Please design the piece that sits between a brass stem and the porcelain neck around it in an oil-filled bushing. It keeps metal off porcelain and stops the stem turning. It does not have to seal.

The datum is the porcelain's downward-facing shoulder.

- **Porcelain:** below the shoulder the bore is 40 mm. Above it the neck is ground to 22 mm wide, narrows by 0.6° a side, and is free for 29 mm. Its lower edge is rounded to 1 mm. Two opposite slots run up the neck, 29 mm across and 6 mm wide.
- **Stem:** its 38 mm collar stops 3 mm below the shoulder. From the collar rises a hexagon, 16 mm across flats and 16 mm high, then a 15.9 mm round shank.

The collar pulls up with about 4 kN, and a nut puts 13 Nm on the stem. Air must get from the wide bore into the slots. The piece stands in hot mineral oil. Quantity: 20,000 a year.

The piece has to be softer than porcelain, stiff in hot oil and shaped to a hexagon inside and keys outside. Glass-filled nylon, injection moulded, does that in one shot.

A 3 mm flange, 38 mm across, fills the space between collar and shoulder. The 4 kN presses on it with about 6 MPa. Above it a sleeve lines the neck with 0.1 mm of play on diameter and follows the 0.6° taper, which also serves as mould draft.

The hexagon socket is 17 mm deep, 1 mm more than the stem's hexagon, so the stem cannot bottom in it. At its upper end it is 16.4 mm across flats, and it widens downwards with the same taper. The round bore above is 16.3 mm wide where the two meet, so a closer socket of 16.1 mm would trap the mould's core by 0.1 mm at each flat. The price is that the stem turns about 3° either way before its hexagon bites. Two keys, 26 mm across and 4.5 mm wide, pass the torque to the slots and leave room beside them for air. Their roots are rounded.

Two grooves, 4 mm wide and 1 mm deep, cross the top of the flange to the keys. Without them the flange would shut the slots off from the bore.

CAD program (CadQuery, mm):

```python
"""Inner gasket. A flanged bush with a hexagon socket, two keys for the neck's slots, and two grooves that let the air into these.

The part's z = 0 is the flange's underside, on the stem's collar, 3 mm below the porcelain's shoulder.
HEIGHT, STEM_Z and the z in neck_r count from the porcelain's lower end.
"""

from math import cos, radians, tan
import cadquery as cq

HEIGHT = 478
NECK_BORE = 22
NECK_LENGTH = 35
SEAT_D, SEAT_SLOPE = 34, 45  # the cone at the top of the neck's bore, where its free length ends
SHANK_D = 16
FOOT_D = 38
DRIVE_H = 16  # height of the stem's hexagon, which keeps it from turning
DRIVE_PLAY = 0.4  # across flats, at the socket's upper end: the core of the round bore is drawn out through it
CUSHION_T, LINER_PLAY, LINER_DRAFT = 3, 0.1, 0.6
KEY_SPAN, KEY_T, VENT_W, VENT_DEPTH = 26, 4.5, 4, 1
STEM_Z = HEIGHT - NECK_LENGTH - CUSHION_T


def rise(run, angle):
    return run * tan(radians(angle))


def seat_depth(d):
    """How far below the neck's top the cone has the diameter d."""
    return rise((SEAT_D - d) / 2, SEAT_SLOPE)


def neck_r(z):
    """The radius of the neck's bore at the height z; it has the inner gasket's draft."""
    return NECK_BORE / 2 - rise(z - HEIGHT + NECK_LENGTH, LINER_DRAFT)


def make_vents():
    """Two shallow grooves across the top of the flange, from its edge to the keys."""
    return (
        cq.Workplane("XY", origin=(0, 0, CUSHION_T))
        .pushPoints([(FOOT_D / 2, 0), (-FOOT_D / 2, 0)])
        .slot2D(FOOT_D - KEY_SPAN - 1.2, VENT_W)
        .extrude(-VENT_DEPTH, taper=15)
        .faces("<Z")
        .edges()
        .fillet(0.8)
    )


def make_liner_bore(length):
    socket = DRIVE_H + 1
    # both parts widen downwards, so they are drawn at their wide lower ends
    shank = (
        cq.Workplane("XY", origin=(0, 0, socket))
        .circle(SHANK_D / 2 + rise(length - socket, LINER_DRAFT))
        .extrude(length - socket, taper=LINER_DRAFT)
    )
    across_flats = SHANK_D + DRIVE_PLAY + 2 * rise(socket, LINER_DRAFT)
    return (
        cq.Workplane("XY")
        .polygon(6, across_flats / cos(radians(30)))
        .extrude(socket, taper=LINER_DRAFT)
        .union(shank)
    )


foot, top = FOOT_D / 2, HEIGHT - seat_depth(NECK_BORE) - STEM_Z
low, high = (neck_r(STEM_Z + z) - LINER_PLAY / 2 for z in (CUSHION_T, top))

bush = (
    cq.Workplane("YZ")
    .polyline([(0, 0), (foot - 0.1, 0), (foot, CUSHION_T), (low, CUSHION_T), (high, top), (0, top)])
    .close()
    .revolve(360, (0, 0), (0, 1))
)
bush = bush.edges(cq.selectors.RadiusNthSelector(1)).fillet(0.8)
bush = bush.faces(">Z").edges().fillet(0.5)

keys = (
    cq.Workplane("XY", origin=(0, 0, CUSHION_T))
    .placeSketch(cq.Sketch().rect(KEY_SPAN, KEY_T).vertices().fillet(1.5))
    .extrude(top - CUSHION_T - 2, taper=LINER_DRAFT)
)

# the edges between keys and sleeve; the fillet runs on around the keys' feet
bush = (
    bush.union(keys)
    .edges()
    .filter(lambda e: foot / 2 < abs(e.Center().x) < (low + high) / 2)
    .fillet(0.5)
)

result = bush.cut(make_vents()).cut(make_liner_bore(top))
```
